A connector box hangs behind a welding robot's base. This part is its floor, the wall on the base and the wall that carries the sockets. 1,000 a year.

Origin: mid-width, at the base's face (y 0) and the box's underside (z 0).
- Base: four M5 screws at x ±66, z 29 and 101; an M6 earth screw at x 44, z 103.
- Leads pass a 56 mm strain relief at x 0, z 65.
- Socket panel, inner side at y 220: 196 x 116 mm, centred on z 65, removable from outside by four M4 screws at ±92 and ±52 from its centre. Its fittings reach inward over 150 x 80 mm.
- Circuit board on four M3 spacers on the floor, at x −70 and −2, y 30 and 66.
- A cover forms top and sides: 204 mm between its sides, its top's underside at z 128, inside bends R2.
- Grinding dust must stay out.

Three walls in a row make a plain channel, so one blank with two bends does it and leaves no seam between the floor and these walls. I use 2 mm DC01: it bends to an inside radius of 2 mm and welds well.

The channel is 204 mm wide and its walls end at z 128, so it fills the cover exactly. The walls' top corners have R2 to lie in the cover's bends. All seams are then welded, which keeps the dust out. The beads on the base's side are ground flush, so that the wall lies flat on the base. The box is then painted, but for a 20 mm circle round the earth screw's hole, on the inside. The drawing calls for this bare seat, and a disc masks it: on paint the earth lug may not earth the box, and a loose lead could make it live. The bare steel is greased as the lug is screwed on, to keep rust out of the joint.

The socket wall gets a 172 x 92 mm window. That passes the fittings and leaves the panel a 12 mm lap all round. Sheet of 2 mm is too thin for M4 threads, so the panel's four holes are 5.4 mm, for self-clinching nuts.

In the base wall the laser cuts the 56 mm hole, four 5.5 mm holes and one of 6.6 mm. The board's 3.4 mm holes are drilled in the floor.

CAD program (CadQuery, mm):

```python
"""Box back. The solid's origin is the middle of the floor's underside, so its y 0 is the brief's y 110.
The constants give places on the robot: the brief's y + 184 and z + 13."""

import cadquery as cq

CLEARANCE = {3: 3.4, 4: 4.5, 5: 5.5, 6: 6.6, 8: 9, 10: 11, 12: 13.5}

BASE_BACK = 184
BOX_THICK, BOX_WIDE, BOX_HIGH, BOX_DEEP, BOX_MID = 2, 208, 130, 220, 78
BOX_WINDOW, BOX_BEND = (172, 92), 2 * BOX_THICK
BOX_UNDER = cq.Vector(0, BASE_BACK + BOX_DEEP / 2, BOX_MID - BOX_HIGH / 2)
BOX_SCREWS = (132, 72)
RELIEF_HOLE = 56
PANEL_SCREWS = (184, 104)
BASE_EARTH_SCREW = (44, 116)  # inside the box, a 20 mm circle round its hole is masked from the paint: the earth lug's bare seat
BOARD_HOLES = (68, 36)
BOX_FLOOR = BOX_MID - BOX_HIGH / 2 + BOX_THICK
BOARD = (-36, BASE_BACK + 48)
CLINCH_D = 5.4  # the hole for an M4 self-clinching nut

wide, high = BOX_WIDE - 2 * BOX_THICK, BOX_HIGH - BOX_THICK

# The bent sheet: a floor and two legs, the bends' inner radius one thickness
inside = (
    cq.Workplane("XY", origin=BOX_UNDER + cq.Vector(0, 0, BOX_THICK))
    .box(wide, BOX_DEEP - 2 * BOX_THICK, high - BOX_THICK, centered=(True, True, False))
    .edges("|X and <Z")
    .fillet(BOX_BEND - BOX_THICK)
)
piece = (
    cq.Workplane("XY", origin=BOX_UNDER)
    .box(wide, BOX_DEEP, high, centered=(True, True, False))
    .edges("|X and <Z")
    .fillet(BOX_BEND)
    .cut(inside)
    .edges("|Y and >Z")
    .fillet(BOX_THICK)
)

# The front leg: the window and the panel's nuts
front = cq.Workplane("XZ", origin=(0, BASE_BACK + BOX_DEEP, BOX_MID))
window = front.rect(*BOX_WINDOW).extrude(BOX_THICK).edges("|Y").fillet(6)
panel_nuts = front.rarray(*PANEL_SCREWS, 2, 2).circle(CLINCH_D / 2).extrude(BOX_THICK)

# The back leg: the relief hole, the box's screws and the earth screw
back = cq.Workplane("XZ", origin=(0, BASE_BACK + BOX_THICK, BOX_MID))
relief = back.circle(RELIEF_HOLE / 2).extrude(BOX_THICK)
box_screws = back.rarray(*BOX_SCREWS, 2, 2).circle(CLEARANCE[5] / 2).extrude(BOX_THICK)
earth_screw = (
    back.center(BASE_EARTH_SCREW[0], BASE_EARTH_SCREW[1] - BOX_MID)
    .circle(CLEARANCE[6] / 2)
    .extrude(BOX_THICK)
)

# The floor: the board's spacers
spacer_screws = (
    cq.Workplane("XY", origin=(*BOARD, BOX_FLOOR - BOX_THICK))
    .rarray(*BOARD_HOLES, 2, 2)
    .circle(CLEARANCE[3] / 2)
    .extrude(BOX_THICK)
)

for cut in (window, panel_nuts, relief, box_screws, earth_screw, spacer_screws):
    piece = piece.cut(cut)

result = piece.translate(BOX_UNDER * -1)
```
